Turning a camera lens's aperture ring must turn the iris's control ring, which lies inside a fixed tube. This part links them through a window in the tube, and meets the window's ends as the iris's two limits. Radii are from the lens axis.

- Control ring: aluminium, outside radius 17.95 mm, bore radius 15.1 mm, with a radial M2 thread, countersunk to 2.4 mm.
- Tube: from 18 to 20.5 mm radius, with a window 3.2 mm wide along the axis.
- Aperture ring: a skirt from 20.5 to 21.5 mm radius, with a slot 3 mm wide. The skirt slides 1.8 mm lengthwise over the part and must not bind.
- A sleeve of 21.8 mm radius covers everything.
- It is fitted from outside, through the window.
- Load: 3 N m from the aperture ring against either end of the window.
- No loose play that would blur the f-number scale. 10,000 a year.

One slotted screw can be both link and stop if its head is tall enough to cross the tube. The head is 3.45 mm high and 2.95 mm across: it seats on the control ring at 17.95 mm radius and ends at 21.4 mm, 0.4 mm under the sleeve. That leaves 0.05 mm of play in the skirt's slot.

The 3 N m is about 143 N at the skirt. It goes through the thick head into the window's end, so the M2 thread takes only the head's tipping. The round head meets the flat side of the skirt's slot on a line about 0.7 mm long, but only if the screwdriver slot doesn't face that side: it reaches down to 20.6 mm radius and would leave 0.1 mm of the line. The screw must be tight on its seat, and its thread decides where the screwdriver slot then points: if that is within 15° of square to the skirt's sides, another screw must be tried. Even the full line may dent the skirt, and is to be tested.

I cold head it in C10C, roll the thread and blacken it. The 2.8 mm shank uses nearly all of the control ring's 2.85 mm wall without entering the bore. A slot, 0.5 mm wide and 0.8 mm deep, takes a screwdriver from outside the tube.

The part in CadQuery (millimetres):

```python
"""Drive screw. z = 0 is the head's seat, 17.95 mm from the lens axis, and +z points away from that axis."""

import cadquery as cq

PLAY = 0.05  # running fits, off the shaft
SCREW_D = 2
SCREW_SLOT = (0.5, 0.8)
DRIVE_D = 3
DRIVE_END = 21.4
DRIVE_SHANK = 2.8
IRIS_BORE = 36
CONTROL_D = IRIS_BORE - 2 * PLAY  # with room for its hard coat

DRIVE_SEAT = CONTROL_D / 2
DRIVE_SCREW = (DRIVE_SHANK, DRIVE_D - PLAY, DRIVE_END - DRIVE_SEAT)


def make_slotted_screw(shank, head_d, head_h):
    screw = (
        cq.Workplane("XY")
        .circle(head_d / 2)
        .extrude(head_h)
        .faces(">Z")
        .edges()
        .chamfer(0.2)
        .faces("<Z")
        .workplane()
        .circle(SCREW_D / 2)
        .extrude(shank)
        .faces("<Z")
        .edges()
        .chamfer(0.2)
    )
    slot = cq.Workplane("XY", origin=(0, 0, head_h)).box(
        2 * head_d, SCREW_SLOT[0], 2 * SCREW_SLOT[1]
    )
    return screw.cut(slot)


result = make_slotted_screw(*DRIVE_SCREW)
```
